Rain that gets past a robotic mower's hood must not reach its main board, which lies in a bay closed by this cover. Take the middle of the bay's rim, at its top, as datum. The rim measures 155.8 x 226.8 mm outside, with corners of 6.4 mm radius, and is 2.3 mm thick; a foam ring 3.6 wide and 3 thick lies on it, to be squeezed by 1 mm, and pushes back with about 0.07 MPa. Five posts with faces 3 mm below the rim stand at x = −90.5 with y = −101, −56 and 103, and at x = 90.5 with y = ±92; 4.2 mm tapping screws come up through them and stand out by 10 mm. Lead grommets reach to 3.5 mm below the rim's top on both its sides. Leads inside arch to about 15 mm above the rim, and another lead crosses outside at 29.5. A 10 mm vent belongs at (58.5, 36), over the buzzer. Yearly need: 20,000.

The rim squeezes only 2.3 mm of the foam's width, which pushes back with 747 × 2.3 × 0.07 = about 120 N, or 24 N a screw, for years and in summer heat. Glass-filled PP creeps less than plain PP under that, and moulding gives the groove and bosses in one shot.

The five bosses land on the posts, so the screws can't over-squeeze the foam: the groove's floor is then 2 mm above the rim. The groove is 4.3 mm wide, with a lip on each side of the rim to keep the ring in place. The lips end 3 mm below the rim's top, 0.5 mm clear of the grommets.

The roof is 3 mm thick and its top is 28 mm above the rim, under the crossing lead. Three ribs stiffen it and come down to 19 mm, above the arched leads. The vent's 10 mm hole goes through the plain roof.

CAD program (build123d, mm):

```python
"""Inner cover, as it lies in the mower. The middle of the bay's rim, at its top, is at (-6.5, 0, 172)."""

import math
from build123d import *

PILOT = 3.3
BOSS_D = 8.6
WALL, FLOOR_Z = 3.0, 112  # FLOOR_Z is the parting of the bay's mould, from which the bay's walls taper up and down
BAY, BAY_FLOOR, BAY_RIM, BAY_WALL = (-85, 72, 114), 52, 172, 3.4  # front, back and half width of the sealed bay
COVER_FOOT, COVER_TOP, SEAL_T, SEAL_SQUEEZE = BAY_RIM - 3, 200, 3, 1
COVER_SCREWS = [(-97, -101), (-97, -56), (-97, 103), (84, -92), (84, 92)]
VENT = (52, 36)  # over the buzzer


def lean(height, draft=1.0):
    return abs(height) * math.tan(math.radians(draft))


def cone(at, z0, z1, d0, d1=None):
    """Round about z, d0 across at z0 and d1 at z1."""
    d1 = d0 if d1 is None else d1
    (low, r0), (high, r1) = sorted([(z0, d0 / 2), (z1, d1 / 2)])
    base = Plane((at[0], at[1], low))
    return Solid.make_cylinder(r0, high - low, base) if abs(r0 - r1) < 1e-6 else Solid.make_cone(r0, r1, high - low, base)


def peg(at, tip, root, d, draft=1.0):
    """A drafted boss or core pin, d across at its tip."""
    return cone(at, tip, root, d, d + 2 * lean(root - tip, draft))


def screw_hole(at, mouth, end, d=PILOT):
    """The drafted pilot of a tapping screw."""
    return cone(at, mouth, end, d + 0.05, d + 0.05 - 2 * lean(end - mouth, 0.55))


def outline(corners, z=0, grow=0.0):
    """A closed wire through corners (x, y) or (x, y, radius), grown outward."""
    points = [Vector(c[0], c[1], z) for c in corners]
    turn = math.copysign(1, sum(a.X * b.Y - a.Y * b.X for a, b in zip(points, points[1:] + points[:1])))
    ends = []
    for k, (p, corner) in enumerate(zip(points, corners)):
        a, b = (p - points[k - 1]).normalized(), (points[(k + 1) % len(points)] - p).normalized()
        p += Vector(a.Y + b.Y, -a.X - b.X) * (turn * grow / (1 + a.dot(b)))
        r = corner[2] + grow * math.copysign(1, turn * a.cross(b).Z) if len(corner) > 2 and corner[2] else 0
        half = math.radians(a.get_angle(b)) / 2
        ends.append((p - a * r * math.tan(half), p + (b - a).normalized() * r * (1 / math.cos(half) - 1), p + b * r * math.tan(half)) if r > 0 else (p,))
    edges = []
    for here, after in zip(ends, ends[1:] + ends[:1]):
        edges += [Edge.make_three_point_arc(*here)] if len(here) > 1 else []
        edges.append(Edge.make_line(here[-1], after[0]))
    return Wire(edges)


def box(x0, x1, y0, y1, r=0):
    return [(x0, y0, r), (x1, y0, r), (x1, y1, r), (x0, y1, r)]


def block(corners, tip, root, draft=1.0, grow=0.0):
    """An outline extruded along z; it has its size at the tip and grows toward the root."""
    if not draft:
        return Solid.extrude(Face(outline(corners, tip, grow)), (0, 0, root - tip))
    return Solid.make_loft([outline(corners, tip, grow), outline(corners, root, grow + lean(root - tip, draft))], ruled=True)


def rib(a, b, tip, root, t=1.6, draft=0.6):
    across = Vector(b[1] - a[1], a[0] - b[0]).normalized() * (t / 2)
    return block([(p[0] + s * across.X, p[1] + s * across.Y) for p, s in ((a, 1), (b, 1), (b, -1), (a, -1))], tip, root, draft)


def bay_outline():
    return box(BAY[0], BAY[1], -BAY[2], BAY[2], 7)


def rim_middle():
    """The offset of the middle of the bay's rim from the bay's outline; it is negative, as the rim lies inside."""
    return -lean(FLOOR_Z - BAY_FLOOR, 0.55) - (BAY_WALL - lean(BAY_RIM - BAY_FLOOR - WALL, 0.55)) / 2


m, seat = rim_middle(), BAY_RIM + SEAL_T - SEAL_SQUEEZE
plan = [(x, y, 9) for x, y, _ in bay_outline()]
centre = Vector((BAY[0] + BAY[1]) / 2, 0)
with BuildPart() as cover:
    add([block(bay_outline(), seat + 2.6, COVER_FOOT, 1, m + 4.2), block(plan, COVER_TOP, seat + 1, 2, m - 3.2)])
    for x, y in COVER_SCREWS:
        inward = math.copysign(9.6, centre.X - x)
        add(peg((x, y), COVER_FOOT + 14, COVER_FOOT, BOSS_D) + block(box(*sorted((x, x + inward)), y - 2, y + 2), seat + 2, COVER_FOOT))
    # The groove for the seal, and the hollow
    add(block(bay_outline(), seat, BAY_RIM - 4, 1, m + 2.1) - block(bay_outline(), BAY_RIM - 5, seat + 1, 1, m - 2.2), mode=Mode.SUBTRACT)
    add(block(plan, COVER_TOP - WALL, BAY_RIM - 4, 2, m - 5.9), mode=Mode.SUBTRACT)
    add([rib((x, -BAY[2] + 6), (x, BAY[2] - 6), COVER_TOP - 9, COVER_TOP - 1, 1.6) for x in (-28, 6, 42)])
    add([screw_hole(at, COVER_FOOT, COVER_FOOT + 11.8) for at in COVER_SCREWS] + [cone(VENT, COVER_TOP - 4, COVER_TOP + 1, 10)], mode=Mode.SUBTRACT)

result = cover.part
```
